- Seals the lid of a helicopter's electronics box to IP64.
- Box: 94 mm square outside, corner radius 4 mm, with a flat rim 1.6 mm wide. The lid's rim is 2.2 mm wide.
- Four M3 lid screws stand 42.5 mm from the centre lines, in solid corners of the box.
- Round each screw the lid has a stop 5.4 mm across, which holds the two rims 2.4 mm apart.
- The lid is a plastic print, so its face is not perfectly flat.
- Summer sun, frost, salt spray. The lid is opened for service.
- One per aircraft, 30 a year.

The gap is fixed at 2.4 mm, so the free choice is how thick to start. 3 mm of silicone is squeezed by 20%, which takes up a printed lid's unevenness without bowing it between only four screws.

Silicone stays soft in frost and recovers after the lid has been off. For 30 pieces it is laser-cut from sheet, with no die to buy.

The outline follows the box. The band is 2.2 mm wide, like the lid's rim, and runs inside the screws at the same width, so water that creeps down a screw is still outside the seal. The four holes are 5.8 mm, 0.4 mm over the stops, and locate the gasket during assembly. Being one closed piece, it has no joint to leak.

The model, in build123d:

```python
"""Avionics gasket."""

import math
from build123d import *

AVIONICS_GASKET = 3
AVIONICS = 94
BOX_WALL = 1.6
LID_WALL = 2.2  # width of the lid's rim, and of the gasket's band
LID_INSET = 4.5
BOTH = (-1, 1)
CUT = Mode.SUBTRACT


def square(a, b=None):
    return [(i * a, j * (b or a)) for i in BOTH for j in BOTH]


def outline(corners, radius=0):
    """A face through corners (x, y) or (x, y, radius)."""
    points, bends = [Vector(c[0], c[1]) for c in corners], []
    for k, b in enumerate(points):
        r = corners[k][2] if len(corners[k]) > 2 else radius
        u, v = (points[k - 1] - b).normalized(), (points[(k + 1) % len(points)] - b).normalized()
        half = math.radians(u.get_angle(v)) / 2
        bends.append((b + u * (r / math.tan(half)), b + (u + v).normalized() * (r / math.sin(half) - r), b + v * (r / math.tan(half))) if r else (b,))
    edges = []
    for bend, following in zip(bends, bends[1:] + bends[:1]):
        if len(bend) > 1:
            edges.append(Edge.make_three_point_arc(*bend))
        if (bend[-1] - following[0]).length > 1e-6:
            edges.append(Edge.make_line(bend[-1], following[0]))
    return Face(Wire(edges))


def discs(points, d, mode=Mode.ADD):
    with Locations(*points):
        Circle(d / 2, mode=mode)


def box_room(size, wall=BOX_WALL, boss=12):
    """The room in a square box, which leaves a boss for a screw in each corner. The gasket runs inside the screws, as wide as on the walls."""
    a, b = size / 2 - wall, size / 2 - boss
    return outline([(x * c - y * s, x * s + y * c, r) for c, s in ((1, 0), (0, 1), (-1, 0), (0, -1)) for x, y, r in ((a, b - 2, 5.2), (b - 2, a, 5.2))])


size = AVIONICS
thickness = AVIONICS_GASKET

with BuildPart() as part:
    with BuildSketch():
        RectangleRounded(size, size, 4)
        add(box_room(size, LID_WALL), mode=CUT)
        discs(square(size / 2 - LID_INSET), 5.8, CUT)
    extrude(amount=thickness)

result = part.part
```
